Under the deck of a 53 g toy quadcopter, one part holds a 14 g slide-in battery and a nose lamp through falls of 0.8 m. Sizes are in mm from the floor at mid-craft, nose −y. The deck's underside is at z 20, with pads down to 19.2 where x and y are both more than 7.4 from the middle; 1.4 × 4 screws go up into it at (±14.8, 4) and down from it at (0, −34.1). The battery, 22.9 wide, fills z 7.6 to 18.8 from y −18.5 and enters from the tail; its side hooks have square rear faces at y 22.6, from x ±14.15 to ±15.15, up to z 15.1. A groove under its nose, 1.9 wide, runs to y −13.55 and z 10.95, and an upturned battery must not reach pin tips at y −15.5. The pins' header, 6.4 × 3.4, ends at (0, −21.2, 11) and needs holding fore and aft. The 3 mm lamp faces forward from (0, −28.5, 12.2); a keeper under the deck ends about 0.2 behind its flange. Keep above z 5; 200,000 a year.

Knocks call for a tough shell, so this is PP, 0.8 thick, moulded with its open side up. One slide forms the lamp's seat, which is 2.96 across to centre the 3 mm lamp. The scatter of lamp and moulding can use up that 0.04 of grip, so the lamp's flange and the deck's keeper hold it.

The bay follows the battery with about 0.2 a side. Toward the tail it widens into a low pocket, 32.3 across outside and 30.7 inside, for the hooks. Lips at least 1.2 thick at its mouth leave 14.4 each side of the middle, so the hooks catch by about 0.7. The floor's free edge there is doubled to 1.6 and has a lead-in for the battery.

A cross wall stops the battery's nose. Two gussets behind it are notched to hold the header's foot. A rib 1.2 wide runs back to y −13.9: it enters the groove, but meets an upturned battery before the pins do. The tail's end face leans 3° so that the mould's core can shut off on it. Two ears and a nose boss take the screws.

CAD program (CadQuery, mm):

```python
"""Belly."""

import math
import cadquery as cq

SPAN = 112
DRAFT = 1  # degrees, on most moulded walls
SLOPE = math.tan(math.radians(DRAFT))
SHUT_OFF = 3  # degrees, on edges along which the halves of a mould shut on each other
SHUT_SLOPE = math.tan(math.radians(SHUT_OFF))
PLAY = 0.1
SCREW_LENGTH = 4
SHELL_PILOT = 1.1
SHELL_CLEAR = 1.6
SHELL_BOSS = 3
DECK_Z, DECK = 20, 0.8
DECK_TOP = DECK_Z + DECK
PAD_Z = 19.2
PAD_EDGE = 7.4
BELLY_Z, BELLY_WALL = 6.7, 0.8
BAY_END, BELLY_TAIL, RIM_STEP = 8, 24, 24
STEP_Y = 7  # the foot of the step from the bay's high walls down to the pocket; it leans forward, and the tail's face backward
POCKET_WIDTH, POCKET_TOP, POCKET_ROUND = 32.3, 15.4, 2.5  # behind the bay's high walls, a low, wide pocket takes the module's latches
LIP_X, LIP = 14.35, 1.2  # the latches catch behind these lips at its mouth
WEDGE = ((-14.3, 12.35, 12.6), (-19.8, 7.9, 10.6), (-26, 4.8, 8.5), (-34, 3.2, 5.7))
RAMP_Y, BLOCK_Z = -18, 9.8
CHIN_Y, CHIN_Z, CHIN_WIDTH, CHIN_LENGTH, CHIN_ROUND = -35.9, 15, 13.4, 9, 2
NOSE_LAMP_Z, NOSE_LAMP_Y, NOSE_LAMP_D, NOSE_MOUTH = 12.2, -28.5, 3, 3.6  # seat for a T-1 lamp, whose tip stays behind the face
NOSE_SCREW, BELLY_SCREWS, BELLY_EAR = (0, -34.1), ((14.8, 4), (-14.8, 4)), (4.4, 5, 1.1)
SILL_LENGTH, SILL, SILL_TAPER, SILL_LEAD = 6, 0.8, 15, (1.8, 0.9)  # the floor is this much thicker at its open end, and has a lead-in there
STOP_Y, STOP_TOP, STOP_WALL, GUSSET_X, GUSSET_END = -18.4, 12.8, 1, 2.55, -25.2  # a cross wall with two gussets stops the module and holds the header's foot both ways
KEY_WIDTH = 1.2
KEY_TOP = 10.6
KEY_END = -13.9
PACK_WIDTH = 22.9
PACK_DRAFT = 0.6
HEADER_Y, HEADER, HEADER_Z, HEADER_PLAY = -21.2, (6.4, 3.4), 11, 0.05


def turned(*profile):
    """A solid of revolution about z from (radius, z) corners."""
    return cq.Workplane("XZ").polyline(profile).close().revolve(360, (0, 0, 0), (0, 1, 0))


def boss(d, z0, z1):
    """A round post that is d across at z0 and narrows toward z1."""
    return turned((0, z0), (d / 2, z0), (d / 2 - SLOPE * abs(z1 - z0), z1), (0, z1))


def pilot(d, z0, z1):
    """A hole for a tapping screw, with a lead-in at its mouth z0."""
    return turned((0, z0), (d / 2 + 0.15, z0), (d / 2, z0 + math.copysign(0.25, z1 - z0)), (d / 2, z1), (0, z1))


def tapered(length, width, z0, z1, radius=0, draft=DRAFT):
    """A block of that plan at z0, drafted toward z1."""
    plan = cq.Sketch().rect(length, width)
    if radius:
        plan = plan.vertices().fillet(radius)
    block = cq.Workplane("XY").placeSketch(plan).extrude(abs(z1 - z0), taper=draft)
    if z1 < z0:
        block = block.mirror("XY")
    return block.translate((0, 0, z0))


def crosswise(half, *profile):
    """A prism from (y, z) corners that reaches half to either side."""
    return cq.Workplane("YZ", origin=(-half, 0, 0)).polyline(profile).close().extrude(2 * half)


def latch_pocket(inset):
    """The low, wide end of the belly, or with an inset the room between its walls and lips. Both run past the tail's face."""
    height = POCKET_TOP - BELLY_Z
    plans = []
    for grown in (0, height * math.tan(math.radians(PACK_DRAFT))):
        front, half = BAY_END - BELLY_WALL + inset - grown, POCKET_WIDTH / 2 - inset + grown
        if inset:
            lip = (LIP_X + BELLY_WALL - inset + grown, BELLY_TAIL - LIP * inset / BELLY_WALL + grown)
            side = [(half, front), (half, lip[1]), lip, (lip[0], BELLY_TAIL + 2 * inset + grown)]
        else:
            side = [(half, front), (half, BELLY_TAIL + BELLY_WALL + grown)]
        corners = side + [(-x, y) for x, y in side[::-1]]
        plans.append(cq.Sketch().polygon(corners + corners[:1]).vertices("<Y").fillet(POCKET_ROUND - inset + grown))
    return (
        cq.Workplane("XY", origin=(0, 0, BELLY_Z + inset))
        .placeSketch(plans[0], plans[1].moved(cq.Location(cq.Vector(0, 0, height))))
        .loft()
    )


def belly_form(inset):
    """The belly as a solid, or with an inset the room inside it, which is open above and at the tail."""
    tail, bottom, top = BAY_END + inset, BELLY_Z + inset, DECK_Z + inset
    sections = []
    for z in (bottom, top):
        share = (z - BELLY_Z) / (DECK_Z - BELLY_Z)
        side = [(low + (high - low) * share - inset * across, y + inset * along) for (y, low, high), across, along in zip(WEDGE, (1, 1.2, 1.1, 1), (0.3, 0, 0, 1))]
        side[-1] = (side[-1][0], side[-1][1] + 0.3 * (0.5 - share))
        other = [(-x, y) for x, y in side]
        sections.append(
            cq.Workplane("XY", origin=(0, 0, z))
            .moveTo(*side[0])
            .spline(side[1:], includeCurrent=True)
            .lineTo(*other[-1])
            .spline(other[-2::-1], includeCurrent=True)
            .lineTo(other[0][0], tail)
            .lineTo(side[0][0], tail)
            .close()
            .val()
        )
    run, rise = RAMP_Y - WEDGE[-1][0], BLOCK_Z - BELLY_Z
    ramp = crosswise(
        SPAN,
        (RAMP_Y + run, bottom - rise),
        (RAMP_Y - 2 * run, bottom + 2 * rise),
        (RAMP_Y - 2 * run, bottom - rise),
    )
    form = cq.Workplane(obj=cq.Solid.makeLoft(sections, True)).cut(ramp)
    form = (
        form.faces()
        .filter(lambda face: face.normalAt().z < -0.9)
        .edges()
        .filter(lambda edge: abs(edge.Center().x) > 1)
        .fillet(0.6 - inset / 3)
    )
    chin = tapered(CHIN_WIDTH - 2 * inset, CHIN_LENGTH - 2 * inset, top, CHIN_Z + inset, CHIN_ROUND - inset)
    return form.union(chin.translate((0, CHIN_Y + CHIN_LENGTH / 2, 0))).union(latch_pocket(inset))


def lamp_bore():
    """The nose lamp's seat and its flared mouth."""
    front, seat = WEDGE[-1][0], NOSE_LAMP_D / 2 - 0.02
    return (
        turned((0, 0.6), (seat, 0.6), (seat, NOSE_LAMP_Y - front - 0.8), (NOSE_MOUTH / 2, NOSE_LAMP_Y - front), (NOSE_MOUTH / 2, NOSE_LAMP_Y - front + 1), (0, NOSE_LAMP_Y - front + 1))
        .rotate((0, 0, 0), (1, 0, 0), 90)
        .translate((0, NOSE_LAMP_Y, NOSE_LAMP_Z))
    )


def rim_steps():
    """What is taken off the belly's rim, with leaning ends: where it bears on the frame's pads at the front, and all above the latch pocket."""
    high, pad = DECK_Z + DECK, 2 * PLAY - PAD_EDGE
    lean, drop = SHUT_SLOPE * (high - PAD_Z), SHUT_SLOPE * (high - POCKET_TOP)
    front = crosswise(SPAN, (pad - RIM_STEP, PAD_Z), (pad, PAD_Z), (pad + lean, high), (pad - RIM_STEP - lean, high))
    rear = crosswise(SPAN, (STEP_Y, POCKET_TOP), (SPAN, POCKET_TOP), (SPAN, high), (STEP_Y - drop, high))
    return front.union(rear)


def make_belly():
    fittings = (
        boss(SHELL_BOSS + 0.2, NOSE_LAMP_Z + 1, DECK_Z)
        .translate((*NOSE_SCREW, 0))
        .union(
            tapered(NOSE_LAMP_D + 2 * BELLY_WALL + 0.2, 5.1, BELLY_Z, CHIN_Z - 0.5)
            .translate((0, NOSE_LAMP_Y - 1 - 2.5, 0))
        )
        .union(
            tapered(PACK_WIDTH, STOP_WALL + 2 * PLAY, BELLY_Z, STOP_TOP)
            .translate((0, STOP_Y - (STOP_WALL + 2 * PLAY) / 2, 0))
        )
    )
    gusset = tapered(STOP_WALL, STOP_Y - STOP_WALL / 2 - GUSSET_END, BELLY_Z, STOP_TOP)
    for side in (-1, 1):
        fittings = fittings.union(gusset.translate((side * GUSSET_X, (STOP_Y - STOP_WALL / 2 + GUSSET_END) / 2, 0)))
    key = tapered(KEY_WIDTH, KEY_END - STOP_Y + STOP_WALL / 2, BELLY_Z, KEY_TOP)
    fittings = fittings.union(key.translate((0, (STOP_Y - STOP_WALL / 2 + KEY_END) / 2, 0)))

    half = HEADER[1] / 2 + HEADER_PLAY
    side = [(half, HEADER_Z - 3 * PLAY), (half, STOP_TOP - 0.5), (half + 0.3, STOP_TOP)]
    header = crosswise(
        HEADER[0] / 2 + 3 * PLAY,
        *[(HEADER_Y + y, z) for y, z in side],
        *[(HEADER_Y - y, z) for y, z in side[::-1]],
    )
    fittings = fittings.cut(header).intersect(belly_form(BELLY_WALL / 2))

    behind_tail = crosswise(
        SPAN,
        (BELLY_TAIL - SHUT_SLOPE * BELLY_Z, 0),
        (SPAN, 0),
        (SPAN, 2 * DECK_Z),
        (BELLY_TAIL + SHUT_SLOPE * (2 * DECK_Z - BELLY_Z), 2 * DECK_Z),
    )
    belly = (
        belly_form(0)
        .cut(belly_form(BELLY_WALL))
        .union(fittings)
        .cut(lamp_bore())
        .cut(rim_steps())
        .cut(behind_tail)
        .cut(pilot(SHELL_PILOT, DECK_Z, DECK_TOP - SCREW_LENGTH - 0.7).translate((*NOSE_SCREW, 0)))
    )

    for x, y in BELLY_SCREWS:
        plane = cq.Workplane("XY", origin=(x, y, DECK_Z - BELLY_EAR[2]))
        screw = plane.circle(SHELL_CLEAR / 2).extrude(BELLY_EAR[2], combine=False)
        ear = (
            cq.Workplane("XY", origin=(x - math.copysign(0.5, x), y, DECK_Z - BELLY_EAR[2]))
            .rect(*BELLY_EAR[:2])
            .extrude(BELLY_EAR[2])
            .edges("|Z")
            .fillet(0.6)
            .cut(screw)
        )
        belly = belly.union(ear)

    sill = tapered(POCKET_WIDTH, SILL_LENGTH, BELLY_Z, BELLY_Z - SILL, draft=SILL_TAPER)
    lead = crosswise(
        PACK_WIDTH / 2 + 1,
        (-SILL_LEAD[0], 0),
        (SILL_LEAD[0] / 9, -SILL_LEAD[1] * 10 / 9),
        (SILL_LEAD[0] / 9, 0),
    )
    return (
        belly.union(sill.translate((0, BELLY_TAIL - SILL_LENGTH / 2, 0)))
        .cut(lead.translate((0, BELLY_TAIL, BELLY_Z + BELLY_WALL)))
    )


result = make_belly()
```
